- Backs the sliding front or rear length of a robot's rubber bumper, and passes its movement on to springs and switches.
- Datum: the robot's axis at floor level, y toward the bumper.
- Travel: 4 mm inward; a hit on one corner may turn it slightly.
- Guides: pins of 8 at (±60, 233), (±186, 210) and (±226, 135), with 4.7 mm between their shoulders at height 79 and the washers below.
- Rubber: bonded on top and round the edge. Its inner face lies 4.5 inside a rounded contour 534 x 540 with corner centres at (±127, 130) and radius 134.
- Heads of swivel casters, 56 round, turn in place at (±137, 207) in front and (±137, 195) at the rear. Below height 74 their forks and wheels swing out further.
- Floor sensors look down through this level at (±202, 194).
- Two springs, 5.6 N each at rest, push outward at x = ±22, height 66.5, ending at y = 203. Two proximity switches at x = ±44 end at y = 198.7.
- Load: a foot of 400 N anywhere.
- 600 a year.

The carrier must be thin enough to slide between shoulder and washer and still bear a foot. Sheet S235 of 4 mm leaves 0.7 mm of play there. Laser cutting makes all its openings in one pass, with no tool to pay for.

Each guide has a slot 12 long, which gives the 4 mm of travel and stops it at both ends. One slot is 8.5 wide and locates the carrier; the other five are 10.5, so that a corner hit can turn it.

Bays 60 wide clear the caster heads by 2 on each side. They leave a neck of 18 x 4 outside, the weakest place. A foot midway between guides 128 apart gives 133 MPa with stiff ends and 267 with free ones, so this needs a test.

A tab 110 wide is bent down at y = 203. It takes both springs and faces both switches, 4.3 off at rest and 0.3 when pressed. Small slots let the floor sensors see through. Powder coating finishes it.

The part in OpenSCAD (millimetres):

```openscad
// End carrier. Slides on six guides, whose slots are wide enough for a hit on one corner to turn it; its tab bears on the return springs and faces both switches.

$fn = 180;
eps = 0.01;

BOND = 0.1;
BUMPER_Z = 60;
CASTER_X = 137;
CASTER_Y = [207, -195];  // the swivels at the robot's front and rear; the same carrier stands turned round at the rear, and its bays are placed for the front pair, which is further out
CASTER_HEAD = 56;
PLATE_Z = 90;
PLATE_T = 6;
CLIFF_AT = [202, 190];
CLIFF_LEAN = 15;
CLIFF_SIGHT = 10;
BUMPER = [267, 270, 127, 130, 134];
BUMPER_SPLIT = 113;
BUMPER_TRAVEL = 4;
END_CARRIER_T = 4;
CARRIER_INSIDE = [212, 213, 78];
TAB_W = 110;
TAB_FACE = 203;
GUIDE_Z = 79;
GUIDE_D = 8;
GUIDE_L = END_CARRIER_T + 0.7;
SIDES = [1, -1];
END_GUIDES = [for (p = [[60, 233], [186, 210], [226, 135]], s = SIDES) [s * p.x, p.y]];
// a pressed end length clears the swinging casters with its wall and the bays in its carrier
END_WALL = 4.5;
CASTER_BAY = CASTER_HEAD + 4;
GUIDE_PLAY = [0.5, 2.5, 2.5, 2.5, 2.5, 2.5];  // the first guide locates, the others only carry
FAR = 400;

// Radius of the arc that joins two corner arcs and reaches out to half.
function crown_radius(half, along, across, r) =
    (pow(half - along, 2) + pow(across, 2) - pow(r, 2)) / (2 * (half - along - r));

function arc(c, r, start, stop, n = 48) =
    [for (i = [0:n]) let (w = start + (stop - start) * i / n) c + r * [cos(w), sin(w)]];

// Eight tangent arcs: four crowns and four corners.
module oval(sizes, inset = 0) {
    a = sizes[0] - inset;
    b = sizes[1] - inset;
    cx = sizes[2];
    cy = sizes[3];
    r = sizes[4] - inset;
    side = crown_radius(a, cx, cy, r);
    front = crown_radius(b, cy, cx, r);
    u = atan2(cy, cx - a + side);
    v = atan2(cy - b + front, cx);
    quarter = concat(
        [[0, 0]],
        arc([a - side, 0], side, 0, u),
        arc([cx, cy], r, u, v),
        arc([0, b - front], front, v, 90)
    );
    hull()
        for (i = [0, 1], j = [0, 1])
            mirror([i, 0]) mirror([0, j]) polygon(quarter);
}

module rounded_rectangle(width, height, r) {
    hull()
        for (i = SIDES, j = SIDES)
            translate([i * (width / 2 - r), j * (height / 2 - r)]) circle(r);
}

// Slot along y, with its length between the centres of its ends.
module slot(length, width) {
    hull()
        for (s = SIDES)
            translate([0, s * length / 2]) circle(d = width);
}

t = END_CARRIER_T;
z = GUIDE_Z - GUIDE_L;
x = CARRIER_INSIDE[0];
y = CARRIER_INSIDE[1];
r = CARRIER_INSIDE[2];
sight = CLIFF_AT[1] + (PLATE_Z + PLATE_T / 2 - z - t / 2) * tan(CLIFF_LEAN);

module outline() {
    difference() {
        intersection() {
            oval(BUMPER, END_WALL + BOND);
            translate([-FAR, BUMPER_SPLIT + BUMPER_TRAVEL]) square([2 * FAR, FAR]);
        }
        rounded_rectangle(2 * x, 2 * y, r);
        for (s = SIDES)
            translate([s * CASTER_X, CASTER_Y[0]]) slot(2 * BUMPER_TRAVEL, CASTER_BAY);
        for (i = [0:len(END_GUIDES) - 1])
            translate(END_GUIDES[i] + [0, BUMPER_TRAVEL / 2])
                rounded_rectangle(GUIDE_D + GUIDE_PLAY[i], GUIDE_D + BUMPER_TRAVEL, GUIDE_D / 2);
        for (s = SIDES)
            translate([s * CLIFF_AT[0], sight + BUMPER_TRAVEL / 2]) slot(BUMPER_TRAVEL, CLIFF_SIGHT);
    }
}

// Section of the folded tab; the inner radius is one thickness.
module tab_section() {
    bend = [TAB_FACE + 2 * t, z - t];
    polygon(concat(
        [[y + eps, z + t]],
        arc(bend, 2 * t, 90, 180),
        [[TAB_FACE, BUMPER_Z], [TAB_FACE + t, BUMPER_Z]],
        arc(bend, t, 180, 90),
        [[y + eps, z]]
    ));
}

union() {
    translate([0, 0, z]) linear_extrude(t) outline();
    translate([-TAB_W / 2, 0, 0]) rotate([90, 0, 90]) linear_extrude(TAB_W) tab_section();
}
```
